Design the housing that carries a servo motor's power socket on top of its rear casting. Datum: the socket's axis where it meets the seat; x toward the shaft tip, z up.

The seat is flat from x = −22 to 5 and y = ±29. It has M3 threads 5.7 deep at x = −18 and 0.5, y = ±24.5. Four 2.4 mm leads come up through a 16 mm hole at x = −8.5, ringed by an O-ring in a groove from 18.5 to 22.5 across. Ahead of x = 5 the motor's body lies 4.3 below the seat.

The socket has a 35 mm square flange with M3 screws on a 27 mm square, reaching 5.2 into the housing. Below that flange, which sits on a 0.65 gasket, it is 24 across and 9.5 deep, solder cups included. Its flange may sit up to 35 above the seat.

People will pull on the plug, and it has to be watertight to IP67. 20,000 a year.

A hollow tower on a flanged foot, at this number, is a die casting in A380. Only the screw seats and holes are machined, and then it is painted.

The tower is 36 mm square, to carry the 35 mm socket flange, and 21 high. Its 29 mm bore clears the socket's 24 mm body and runs down to a floor at 2.5, so there are over 9 mm below the solder cups for the leads to bend across to their hole. The lead passage is 16 mm at the foot and its core has 5° of draft, because it shuts against the core of the bore.

The foot is 57 × 26.5 and 6 thick, milled down to 4 under the four screw heads. Around the passage its underside is plain, so the O-ring has an unbroken face. The tower overhangs the seat in front and drops 3.5 there, which leaves 0.8 to the motor's body. Pockets under the tower's corners keep the metal even below the 6.2 mm deep M3 threads.

The part in build123d (millimetres):

```python
"""Connector box."""

from functools import cache
from math import radians, tan
from build123d import *

DRAFT = 1
CORE_DRAFT = 2
SHUT_OFF = 5                    # draft of a core that shuts on the other half of its die
DRILL_POINT = 140
PITCH = {2.5: 0.45, 3: 0.5, 4: 0.7, 5: 0.8}
TAP_DRILL = {2.5: 2.05, 3: 2.5, 4: 3.3, 5: 4.2}
CLEARANCE = {2.5: 2.9, 3: 3.4, 4: 4.5, 5: 5.5}
FOOT_REAR, FOOT_FRONT, FOOT_W, FOOT_T, FOOT_SEAT = -21.5, 5, 57, 6, 4
FOOT_SCREW_X, FOOT_SCREW_Y, SPOT_R = (-18, 0.5), 24.5, 4
TOWER, TOWER_H, TOWER_BULGE, TOWER_DROP, LEDGE_H, BOX_BLEND = 36, 21, 2, 3.5, 11, 1
TOWER_BORE, TOWER_FLOOR = 29, 2.5
PASSAGE_D = 16
PASSAGE_X = -8.5
MS_HOLES = 27


def square(pitch):
    return [(a * pitch / 2, b * pitch / 2) for a, b in ((1, 1), (-1, 1), (-1, -1), (1, -1))]


def lean(height, angle=CORE_DRAFT):
    return abs(height) * tan(radians(angle))


FOOT_SCREWS = [(x, side * FOOT_SCREW_Y) for x in FOOT_SCREW_X for side in (1, -1)]
TOWER_THREAD = 6.2


def outline(points, plane=Plane.XY):
    """A polygon; a third number rounds that corner."""
    with BuildSketch() as sketch:
        Polygon(*[p[:2] for p in points], align=None)
        for p in points:
            if len(p) > 2:
                fillet(sketch.vertices().sort_by_distance(p[:2])[0], p[2])
    return plane * sketch.sketch


def section(points):
    return outline(points, Plane.XZ)


def to_axis(contour):
    """All that lies inside a turned contour."""
    return section([(0, contour[0][1]), *contour, (0, contour[-1][1])])


def drill_depth(d, thread):
    return thread + 2 * PITCH[d]


def blind_hole(d, depth):
    """A drilled hole from z = 0 down, with the drill's point."""
    with BuildPart() as hole:
        revolve(section([(0, 0), (d / 2, 0), (d / 2, -depth), (0, -depth - d / 2 / tan(radians(DRILL_POINT / 2)))]), Axis.Z)
    return hole.part


def tapped_hole(d, thread):
    with BuildPart() as hole:
        add(blind_hole(TAP_DRILL[d], drill_depth(d, thread)))
        Cylinder(d / 2, thread, align=HANGING)
    return hole.part


def tapered(d, height, angle=CORE_DRAFT):
    """A boss or core pin of that size at its root, z = 0; a negative height points down."""
    with BuildPart() as pin:
        revolve(to_axis([(d / 2, 0), (d / 2 - lean(height, angle), height)]), Axis.Z)
    return pin.part


def drafted(sketch, height, angle=DRAFT):
    """A flat sketch drawn along z, narrowing as it goes."""
    way = Vector(0, 0, 1 if height > 0 else -1)
    with BuildPart() as prism:
        extrude(sketch, abs(height), dir=way)
        sides = [f for f in prism.faces() if abs(f.normal_at().Z) < 0.5]
        draft(sides, Plane(sketch.faces()[0].center(), z_dir=way), angle)
    return prism.part


HANGING = (Align.CENTER, Align.CENTER, Align.MAX)


def tower_outline():
    half = TOWER / 2
    with BuildSketch() as sketch:
        with BuildLine():
            Polyline((half, half), (-half, half), (-half, -half), (half, -half))
            ThreePointArc((half, -half), (half + TOWER_BULGE, 0), (half, half))
        make_face()
        fillet(sketch.vertices(), 2)
    return sketch.sketch


def box_lower_cores():
    """The way for the leads, and a pocket under each corner of the tower."""
    pockets = [Pos(x, y, -TOWER_DROP if x > 0 else 0) * tapered(5.5, LEDGE_H + (TOWER_DROP - 1 if x > 0 else 0)) for x, y in square(MS_HOLES + 0.5)]
    return [Pos(PASSAGE_X, 0) * tapered(PASSAGE_D, LEDGE_H - 3, SHUT_OFF), *pockets]


def foot_blend(side):
    """The fillet between the foot's top and one side of the tower."""
    wall, start = TOWER / 2 - lean(FOOT_T, DRAFT), 2 - TOWER / 2
    with BuildPart() as blend:
        with BuildSketch(Plane.YZ.offset(start)):
            with Locations((side * wall, FOOT_T)):
                Rectangle(2 * BOX_BLEND - 0.2, 2 * BOX_BLEND - 0.2)
                with Locations((side * (BOX_BLEND - 0.03), BOX_BLEND - 0.02)):
                    Circle(BOX_BLEND, mode=Mode.SUBTRACT)
        extrude(amount=FOOT_FRONT - start - 1)
    return blend.part


@cache
def box_casting():
    with BuildSketch() as foot:
        with Locations(((FOOT_REAR + FOOT_FRONT) / 2, 0)):
            RectangleRounded(FOOT_FRONT - FOOT_REAR, FOOT_W, 1.2)
    with BuildSketch() as ledge:
        with Locations((FOOT_REAR + 0.2, 0)):
            Rectangle(8, TOWER - 1, align=(Align.MIN, Align.CENTER))
    with BuildSketch() as chin:
        add(tower_outline())
        split(bisect_by=Plane.YZ.offset(FOOT_FRONT + 0.3))
    with BuildPart() as casting:
        add(drafted(foot.sketch, FOOT_T))
        fillet(casting.edges().group_by(Axis.Z)[-1], 0.6)
        add(drafted(ledge.sketch, LEDGE_H))
        fillet(casting.edges().group_by(Axis.Z)[-1].sort_by(Axis.X)[0], 2.5)
        add(drafted(tower_outline(), TOWER_H))
        add(drafted(chin.sketch, -TOWER_DROP))
        for side in (1, -1):
            add(foot_blend(side))
        revolve(to_axis([(TOWER_BORE / 2, TOWER_H), (TOWER_BORE / 2 - lean(TOWER_H - TOWER_FLOOR), TOWER_FLOOR, 1)]), Axis.Z, mode=Mode.SUBTRACT)
        add(box_lower_cores(), mode=Mode.SUBTRACT)
    return casting.part


def spot_face(x, y):
    """Middle of the square that is milled out of a corner of the foot."""
    return x + (SPOT_R if x > PASSAGE_X else -SPOT_R), y + (SPOT_R if y > 0 else -SPOT_R)


with BuildPart() as box:
    add(box_casting())
    with BuildSketch(Plane.XY.offset(FOOT_SEAT)):
        with Locations([spot_face(*p) for p in FOOT_SCREWS]):
            RectangleRounded(4 * SPOT_R, 4 * SPOT_R, SPOT_R)
    extrude(amount=FOOT_T, mode=Mode.SUBTRACT)
    with Locations(FOOT_SCREWS):
        Hole(CLEARANCE[3] / 2)
    with Locations((0, 0, TOWER_H)), Locations(square(MS_HOLES)):
        add(tapped_hole(3, TOWER_THREAD), mode=Mode.SUBTRACT)

result = box.part
```
